Each tooth of a servo motor's stator carries one coil on a plastic former. Four coils in series make a phase, which needs 96 turns.
- Former: a round-ended core 11 mm wide, with straight sides 71 mm long. Its flanges face each other at 40.2 and 51.4 mm from the motor's axis, with 0.45 mm radii at their roots.
- Neighbouring coils stand at 30° to either side; keep about 1 mm between them.
- Terminals: two 1.4 mm pins, 53.9 mm from the motor's axis and 2.6 mm each side of the tooth's middle. The ends reach them over a sill 2.7 mm high in the outer flange. The pins stand in a post 10.8 mm wide and 6.5 mm high; both heights count from the end of the straight sides.
- Current: 11 A continuous, 35 A for short peaks. Phase resistance at 20 °C: no more than 0.22 ohm.
- The winding runs at about 120 °C.
- 240,000 a year.

Each coil takes 24 turns. I use enamelled copper wire of 1.2 × 1.4 mm, since rectangular wire packs with less air than round. Its corners, drawn sharp here, must be rounded by no more than 0.3 mm, which leaves 1.60 mm² of copper. The 0.5 mm that is usual at this thickness would leave 1.47 mm² and bring a phase to 0.22 ohm, right at the limit. The wire then carries 11 / 1.60 = 6.9 A/mm². A phase has about 18.6 m of it, which is 0.20 ohm.

The turns lie in four layers of 7, 7, 5 and 5. Between the root radii there are 10.3 mm, which seven turns and their sideways step fill exactly. The slot narrows toward the motor's axis, so the two outer layers leave their inner end empty. That keeps neighbours about 1 mm apart.

An even number of layers brings both ends out at the outer flange, next to the pins. Each end crosses the sill, climbs and bends across to its pin on 2 mm radii.

The former is open all round, so the coil is wound on a spindle. The wire steps along the tooth at one end and up a layer at the other.

The part in build123d (millimetres):

```python
"""Coil. Wound on its bobbin in the open, on a spindle.

X runs outward along the tooth from the motor's axis. The bobbin's straight sides run from z = -BOBBIN_L, the front, to z = 0, the rear, where the pins stand.
"""

from build123d import *

SHEET_T = 0.5
SHEETS = 140
STACK_L = SHEETS * SHEET_T
TOOTH_W = 9
STACK_PLAY = 0.5
BOBBIN_L = STACK_L + 2 * STACK_PLAY
BOBBIN_PLAY = 0.1
BOBBIN_WALL = 0.9
OUTER_CHEEK = (51.4, 27, 11.5)
BOBBIN_R = BOBBIN_WALL / 2  # rounds the cheeks' roots, between which the first layer lies
WIRE_W, WIRE_T, ENAMEL, TURNS = 1.2, 1.4, 0.1, (7, 7, 5, 5)  # rectangular enamelled wire, turns in each layer
TAIL_R, TAIL_U, TAIL_H = 2, 55.2, (3.8, 8)  # the wire's way to its pins
SADDLE_R, WINDING_U = TOOTH_W / 2 + BOBBIN_PLAY + BOBBIN_WALL, OUTER_CHEEK[0] - BOBBIN_R - WIRE_W / 2
PIN_V = 2.6


def level(z):
    return Plane.XY.offset(z)


def coil_legs():
    """Where the wire passes through the slots, as (u, v), in the order of winding."""
    legs, u = [], WINDING_U
    for layer, turns in enumerate(TURNS):
        v = SADDLE_R + WIRE_T / 2 + layer * (WIRE_T + ENAMEL)
        for _ in range(turns):
            legs.append((u, v))
            u += (WIRE_W + ENAMEL) * (1 if layer % 2 else -1)
            legs.append((u, -v))
    return legs


def coil_tail(u, v):
    """Corners of a wire's end: out over the sill, up beside the post and across to its pin."""
    return [(u, v, 0), (u, v, TAIL_H[0]), (TAIL_U, v, TAIL_H[0]), (TAIL_U, v, TAIL_H[1]), (TAIL_U, (PIN_V - 1) * (1 if v > 0 else -1), TAIL_H[1])]


def end_turn(u, v, next_u, next_v):
    """Half a turn over a saddle. At the front the wire steps along the tooth, at the rear up a layer."""
    axis = Axis((0, (v + next_v) / 2, -BOBBIN_L if v > 0 else 0), (-1, 0, 0))
    with BuildSketch(level(axis.position.Z), mode=Mode.PRIVATE) as wire, Locations((u, v)):
        Rectangle(WIRE_W, WIRE_T)
    with BuildPart(mode=Mode.PRIVATE) as turn:
        if u == next_u:
            revolve(wire.sketch, axis, 180)
        else:
            step, start = abs(next_u - u), Plane((u, 0, -BOBBIN_L), x_dir=(0, 1, 0), z_dir=(next_u - u, 0, 0))
            sweep(wire.sketch, start * Edge.make_helix(2 * step, step, v, lefthand=next_u > u), is_frenet=True)
    return turn.part


legs = coil_legs()
turns = [end_turn(*a, *b) for a, b in zip(legs, legs[1:])]
with BuildPart() as coil:
    with BuildSketch(), Locations(*legs):
        Rectangle(WIRE_W, WIRE_T)
    extrude(amount=-BOBBIN_L)
    for leg in (legs[0], legs[-1]):
        with BuildLine():
            FilletPolyline(*coil_tail(*leg), radius=TAIL_R)
        with BuildSketch(), Locations(leg):
            Rectangle(WIRE_W, WIRE_T)
        sweep()
    add(turns)

result = coil.part
```
